- Carries a servo motor's rating data, so that a customer can identify it years later.
- Datum: motor's mounting face z = 0, mm.
- Place: the flat top of the body, z 10 to 87, 59 wide with its long edges rounded 2.
- The surface is painted metal with a seam across it at z = 28. Ahead of the seam it lies up to 0.3 lower.
- Print area needed: 58 x 38.
- Case up to about 95 °C, splashes, wiping with a rag.
- One per motor, 20,000 a year.

The print sets the size: 3 mm of margin all round gives 64 × 44 mm. That fits between the rounded edges, with room on each side for placing it by hand.

Polyester film with adhesive stands the warm case and the wiping. At 0.2 mm it is stiff enough to apply without creases. A steel-rule die cuts it from the roll, and the corners are rounded 2 mm because a sharp corner is the first to lift.

At 64 mm it is longer than the flat behind the seam, which is 59 mm, so it has to cross. The film must be pressed down firmly into the 0.3 mm step there; that is its weak spot.

CAD program (build123d, mm):

```python
"""Rating label. Drawn flat, with its adhesive face on z = 0 and x along the motor; its middle, the origin here, goes at z = 47 from the motor's mounting face."""

import math
from build123d import *

FILM = 0.2
RATING_SIZE = (64, 44)


def polar(radius, angle):
    return radius * math.cos(math.radians(angle)), radius * math.sin(math.radians(angle))


def spun(point, angle):
    """The point turned about the origin."""
    c, s = polar(1, angle)
    return (point[0] * c - point[1] * s, point[0] * s + point[1] * c, *point[2:])


def pinwheel(point):
    """The point at each quarter turn about the origin."""
    return [spun(point, 90 * k) for k in range(4)]


def rounded_polygon(corners):
    """A sketch through corners (x, y, radius)."""
    with BuildSketch() as shape:
        Polygon(*[c[:2] for c in corners], align=None)
        for radius in sorted({c[2] for c in corners} - {0}):
            fillet([v for v in shape.vertices() if any(c[2] == radius and math.dist((v.X, v.Y), c[:2]) < 1e-4 for c in corners)], radius)
    return shape.sketch


def rating_corners():
    return [(x * RATING_SIZE[0] / 2, y * RATING_SIZE[1] / 2, 2) for x, y in pinwheel((1, 1))]


corners = rating_corners()

with BuildPart() as label:
    extrude(rounded_polygon(corners), amount=FILM)

result = label.part
```
